Our microrobot's wing blade is an open frame of ribs that needs a skin to catch the air. Forty a year.

Origin at the root end of the pitch axis, x toward the tip, y up. The frame's top bar has its upper edge at y = -0.36 mm, from x = 0 to 14; above it is the hinge, which must stay bare. The root rib's outer edge runs from (0, -0.36) through (0.1, -2.0) to (3.5, -5.4). Two more ribs end at (8.7, -5.6) and (12.65, -3.3). The widest bay between ribs is 4.4 mm. No frame runs along the trailing edge, and the blade may reach down to y = -6.5.

Mean lift is 3.1 mN on each wing. The blade flips through 118° at 330 Hz, so every microgram counts.

Weight rules this part, and the mean air load is tiny: 3.1 mN over 59 mm² is 52 Pa. If the film sags 0.1 mm across the widest bay, its tension is 52e-6 × 24 / 0.002 = 0.6 MPa, which polyester carries easily. I take PET film of 2 µm, and the whole membrane weighs about 0.16 mg.

The top edge stops at y = -0.36 mm, so the hinge keeps only its own film. Along the root it follows the rib. The trailing edge is free, so I draw it as three arcs through the rib ends, smooth where they meet, lowest at about y = -5.9 and closing at the tip. There are no corners between the ribs where a tear could start.

It is bonded flat to one outer face of the frame and cut by laser.

The model, in CadQuery:

```python
"""Membrane. The laminate's last layer: it lies on the outer face of one frame skin, on a sheet of adhesive of its own."""

import cadquery as cq

MEMBRANE = 0.002
WING_L = 14.0
HINGE_GAP = 0.72  # 1.8% of strain at full pitch
KNEE = (0.1, -2.0)
RIB_TIPS = [(3.5, -5.4), (8.7, -5.6), (12.65, -3.3)]
TRAILING_LOW = (6.4, -5.9)


def blade_outline():
    """All of the wing that lies below the hinge."""
    root, tip = (0, -HINGE_GAP / 2), (WING_L, -HINGE_GAP / 2)
    return (
        cq.Workplane("XY")
        .moveTo(*tip)
        .lineTo(*root)
        .lineTo(*KNEE)
        .lineTo(*RIB_TIPS[0])
        .threePointArc(TRAILING_LOW, RIB_TIPS[1])
        .tangentArcPoint(RIB_TIPS[2], relative=False)
        .tangentArcPoint(tip, relative=False)
        .close()
    )


result = blade_outline().extrude(MEMBRANE)
```
